This upright carries one vertical lift in a robot: a 15 mm rail and, beside it, a ball screw in two housings. Heights are from its foot, and left is as seen from behind, where the frame ties on. The rail is 990 long, starts at 204 and takes M4 screws at 60 pitch. The screw's axis lies 44 to the left of the rail's centre. Its housings are 50 wide and seat 22 behind the rail's seat, with M5 screws 39 apart at 203, 235 and 1163. The frame ties on at 589 and 1139, 46 behind the rail's seat, with two M5 screws at each height, 4 and 44 left of the rail. The foot stands on a plate with M6 screws from below. A flat home switch takes two M3 screws on the left side, at 294 and 310, 25.5 behind the rail's seat. The drive pulls up to 360 N between the housings, and the load's overhang adds 6 N m. 40 a year.

Rail and screw must stay parallel over a metre, with a step of 22 between their seats. A stock slotted profile has no such step, and milling one along a bar this long would be slow and would let it warp. An extrusion gives both seats over the full length, and its die is a modest cost even for some 48 m a year.

The section is a closed box, 86 wide, with 2 mm walls, 24 deep behind the screw and 46 deep under the rail. Closed, it is stiff in bending and in twisting. Threads need more than 2 mm, so lands 7 thick run inside behind the rail, the housings and the ties. That is 1.4 diameters for M5.

Three screw ports run through the section and are tapped M6, 18 deep, at the foot. The left land behind the housings is 11.5 wide and takes the switch's screws too. After that the column is only sawn to 1194, drilled and tapped in a jig.

The part in CadQuery (millimetres):

```python
"""Lower column.

The solid stands with its foot on z = 0; x = 0 is the rail's centre, y = 0 the housings' seat, and the rail's seat is at y = 22.
The constants give heights from the ground, which is 51 (FLOOR) below the foot.
"""

import cadquery as cq

CHASSIS_Z, CHASSIS_T = 47, 4
FLOOR = CHASSIS_Z + CHASSIS_T
LEVELS = (640, 1190)
STROKES = (1080, 810)  # upper, lower
COLUMN_BACK, RAIL_FACE, COLUMN_HALF, COLUMN_WALL, COLUMN_PAD, COLUMN_LAND = -24, 22, 17, 2, 7, 10
COLUMN_PORTS, COLUMN_TIES = [(-63, -18), (11, -18), (11, 16)], (-44, -4)
SCREW_X = -44
MOTOR_Z = 232
HOUSING_W = 50
HOUSING_PITCH = 39
DRIVE_H = 75.8
DRIVE_SCREW_ZS = (22, 54)
FIXED_SEAT = 15.8  # the pair of bearings stands 0.2 proud, so that the retainer clamps it
FIXED_BEARING = (12, 28, 8)
RETAINER_T = 3
BUMPER_T = 12
OVERRUN = 2
END_H = 16
END_DROP = 5
NUT_FLANGE = 10
NUT_H = 47
RAIL_Z = 255
RAIL_PITCH = 60
JOURNAL_Z = round(MOTOR_Z + DRIVE_H - FIXED_SEAT) + 2 * FIXED_BEARING[2]
NUT_Z = JOURNAL_Z + RETAINER_T + BUMPER_T + OVERRUN + NUT_FLANGE
THREADS = [NUT_Z + stroke + NUT_H + OVERRUN + BUMPER_T + END_DROP - JOURNAL_Z for stroke in STROKES]
RAILS = [stroke + 180 for stroke in STROKES]
HOME_ZS = (NUT_Z + 10, NUT_Z + 26)
CORE = {3: 2.5, 4: 3.3, 5: 4.2, 6: 5, 8: 6.8, 10: 8.5}

PROFILE_THREAD = 18
COLUMN_LEFT = SCREW_X - HOUSING_W / 2
HOUSING_XS = (-HOUSING_PITCH / 2, HOUSING_PITCH / 2)
HOME_Y = -COLUMN_PAD / 2


def column(length):
    """A closed extrusion with lands for the threads, and three screw ports."""
    left, half, wall, pad = COLUMN_LEFT, COLUMN_HALF, COLUMN_WALL, COLUMN_PAD
    rooms = (
        cq.Sketch()
        .push([((left + wall) / 2, COLUMN_BACK / 2)])
        .rect(-left - wall, -COLUMN_BACK - 2 * wall)
        .reset()
        .push([(0, (COLUMN_BACK + RAIL_FACE) / 2)])
        .rect(2 * (half - wall), RAIL_FACE - COLUMN_BACK - 2 * wall)
        .reset()
        .push(COLUMN_PORTS)
        .rect(9, 9, mode="s")
        .reset()
        .push([(left + 5, 0)])  # this one takes the home sensor's screws too
        .rect(13, 2 * pad, mode="s")
        .reset()
        .push([(SCREW_X + HOUSING_XS[1], 0), *[(x, COLUMN_BACK) for x in COLUMN_TIES], (0, RAIL_FACE)])
        .rect(COLUMN_LAND, 2 * pad, mode="s")
        .reset()
        .clean()
    )
    return (
        cq.Workplane("XY")
        .polyline([(left, COLUMN_BACK), (half, COLUMN_BACK), (half, RAIL_FACE), (-half, RAIL_FACE), (-half, 0), (left, 0)])
        .close()
        .extrude(length)
        .edges("|Z and (<Y or >Y)")
        .fillet(1)
        .cut(cq.Workplane("XY").placeSketch(rooms).extrude(length))
        .cut(cq.Workplane("XY").pushPoints(COLUMN_PORTS).circle(CORE[6] / 2).extrude(length))
    )


def rail_holes(lift):
    count = (RAILS[lift] - 12) // RAIL_PITCH + 1
    return [RAILS[lift] / 2 + RAIL_PITCH * (k - (count - 1) / 2) for k in range(count)]


def end_z(lift):
    return JOURNAL_Z + THREADS[lift] - END_DROP


def housing_screws(lift):
    return [(SCREW_X + x, z) for z in (*[MOTOR_Z + z for z in DRIVE_SCREW_ZS], end_z(lift) + END_H / 2) for x in HOUSING_XS]


lift = 1

port_threads = cq.Workplane("XY").pushPoints(COLUMN_PORTS).circle(6 / 2).extrude(PROFILE_THREAD)
rail_threads = (
    cq.Workplane("XZ", origin=(0, RAIL_FACE, 0))
    .pushPoints([(0, RAIL_Z + z - FLOOR) for z in rail_holes(lift)])
    .circle(4 / 2)
    .extrude(COLUMN_PAD)
)
housing_threads = (
    cq.Workplane("XZ")
    .pushPoints([(x, z - FLOOR) for x, z in housing_screws(lift)])
    .circle(5 / 2)
    .extrude(COLUMN_PAD)
)
tie_threads = (
    cq.Workplane("XZ", origin=(0, COLUMN_BACK, 0))
    .pushPoints([(x, z - FLOOR) for x in COLUMN_TIES for z in LEVELS])
    .circle(5 / 2)
    .extrude(-COLUMN_PAD)
)
home_threads = (
    cq.Workplane("YZ", origin=(COLUMN_LEFT, 0, 0))
    .pushPoints([(HOME_Y, z - FLOOR) for z in HOME_ZS])
    .circle(3 / 2)
    .extrude(11.5)
)

result = (
    column(RAIL_Z + RAILS[lift] - FLOOR)
    .cut(port_threads)
    .cut(rail_threads)
    .cut(housing_threads)
    .cut(tie_threads)
    .cut(home_threads)
)
```
